Four M6 screws hold the hood of a site machine from below, each passing up through two stacked, thin-walled tubes that would cave in if clamped directly. This part takes the clamping force, about 9 kN, from the screw's 12 mm washer to the hood's flange. Taking the lower tube's underside as zero, the washer bears at 0, the tubes meet at 20 mm and end at 50 mm, and the flange must stop at 53.5 mm so that a foam gasket is pressed to the right thickness. The tubes can be drilled to suit, up to 16 mm. The screws stand 540 mm apart in a welded frame, in wet and dirty surroundings, and 600 parts are needed a year.

The length does the work here: at 53.5 mm the part stands 3.5 mm proud of the upper tube, so the flange stops on steel and the gasket cannot be crushed by overtightening.

Precision tube of 12 x 2 mm needs only two saw cuts. Its outside matches the washer, which therefore bears on the full ring when the screw is central. The 8 mm bore leaves the M6 screw 1 mm all round for the scatter of a welded frame. The ring's area is 63 mm², so 9 kN presses it with 143 MPa, below the 235 MPa yield of S235. With the screw 1 mm off centre the washer still covers about 50 mm², which makes about 180 MPa.

The same steel as ordinary frame tube lets it be welded into both tubes, which also closes the holes against water. The lower weld is ground flush, because the washer bears there, and the upper one is a 2 mm fillet, which stays below the flange. It is powder coated with the frame, but with the upper end face masked, and the lower one masked in a 16 mm spot, because the washer can reach 1 mm past it. The hood's flange is masked in such a spot too, where it stops on the sleeve. The bare steel is greased at assembly: the screw stretches only about 0.1 mm, and paint that creeps under the clamp would slacken it.

The part in CadQuery (millimetres):

```python
"""Hood sleeve."""

import cadquery as cq

RAIL_TUBE = (50, 20, 2)
SQUARE_TUBE = (30, 30, 2)
RAIL_Z = 400  # underside of the lower tube, above the ground; the sleeve itself is drawn from 0
DECK_Z = RAIL_Z + RAIL_TUBE[1]
HOOD_Z = DECK_Z + SQUARE_TUBE[1]
HOOD_FLANGE_Z = HOOD_Z + 3.5
SLEEVE_D = 12
SLEEVE_BORE = 8
SLEEVE_L = HOOD_FLANGE_Z - RAIL_Z

result = cq.Workplane("XY").circle(SLEEVE_D / 2).circle(SLEEVE_BORE / 2).extrude(SLEEVE_L)
```
